Under the deck of a shuttle table that runs on floor rails, one bracket carries both the drive and the lock. Heights are from the floor and lengths along the track from the table's middle: the deck's underside is at 168 mm; the gearbox axis is at 350 along and 66 high, with a 60 mm pilot and four M6 on a 75 mm circle; a pinion guard takes two M5 screws 58 mm either side of that axis and 20 above it; the lock's axis is at 180 along and 58 high, with a 34 mm nose and four M6 on a 56 mm circle. The pinion pushes with up to 3.5 kN along the track, 48 mm from the gearbox's face, two M8 screws on the rail 42 mm either side of the lock's axis must stay reachable through the bracket, feet 5 mm high pass beneath, and 60 are needed a year.

Drive and lock share one flat plate, so their distance is set by a single cut and not by two welded brackets. It is laser-cut from 12 mm S235, which welds to the deck along its 360 mm upper edge.

The plate is 154 mm high and ends 14 mm above the floor, 9 mm over the feet. The push along the track acts 48 mm from the gearbox's face and twists the plate with up to 168 Nm, about 15 MPa in shear across the holes. The teeth also press apart with 3.5 x tan 20° = 1.3 kN. At 48 mm that bends the plate with 61 Nm, about 11 MPa across the holes.

The pilot holes are 60.3 and 34.3 mm. The M6 holes are clearance holes, drilled, since the units carry the threads. The guard's two M5 threads are in the plate. Two 14 mm holes in line with the rail's M8 screws let both the 13 mm heads and the key through.

The model, in CadQuery:

```python
"""Drive bracket, drawn lying flat: x runs along the track from the table's middle, y is the height above the floor, and the gearbox's face lies on z = 0."""

import cadquery as cq

DECK_T = 10
DECK_Z = 178
RACK_MODULE = 3
RACK_W = 30
TABLE_TEETH = 26
DRIVE_Y, DRIVE_Z = 350, RACK_W - RACK_MODULE + RACK_MODULE * TABLE_TEETH / 2
GUARD_SCREWS = [(-58, 20), (58, 20)]
BRACKET_T = 12
BRACKET_Y = (100, 460)
BRACKET_Z = 14
LOCK_Y = 180
LOCK_Z = 58
SOCKET_SCREWS = 42
CLEAR = {3: 3.4, 4: 4.5, 5: 5.5, 6: 6.6, 8: 9, 10: 11, 12: 13.5, 20: 22}

GEARBOX_PILOT = 60
GEARBOX_CIRCLE = 75
LOCK_NOSE = 34
LOCK_CIRCLE = 56

plate = (
    cq.Workplane("XY", origin=(BRACKET_Y[0], BRACKET_Z, 0))
    .box(BRACKET_Y[1] - BRACKET_Y[0], DECK_Z - DECK_T - BRACKET_Z, BRACKET_T, centered=False)
    .edges("|Z").fillet(4)
)

plate = (
    plate.faces(">Z").workplane(origin=(DRIVE_Y, DRIVE_Z, 0))
    .hole(GEARBOX_PILOT + 0.3)
    .faces(">Z").workplane(origin=(DRIVE_Y, DRIVE_Z, 0))
    .polarArray(GEARBOX_CIRCLE / 2, 45, 360, 4).hole(CLEAR[6])
    .faces(">Z").workplane(origin=(DRIVE_Y, DRIVE_Z, 0))
    .pushPoints(GUARD_SCREWS).hole(5)
)

result = (
    plate.faces(">Z").workplane(origin=(LOCK_Y, LOCK_Z, 0))
    .hole(LOCK_NOSE + 0.3)
    .faces(">Z").workplane(origin=(LOCK_Y, LOCK_Z, 0))
    .polarArray(LOCK_CIRCLE / 2, 45, 360, 4).hole(CLEAR[6])
    .faces(">Z").workplane(origin=(LOCK_Y, LOCK_Z, 0))
    .pushPoints([(-SOCKET_SCREWS, 0), (SOCKET_SCREWS, 0)]).hole(14)
)
```
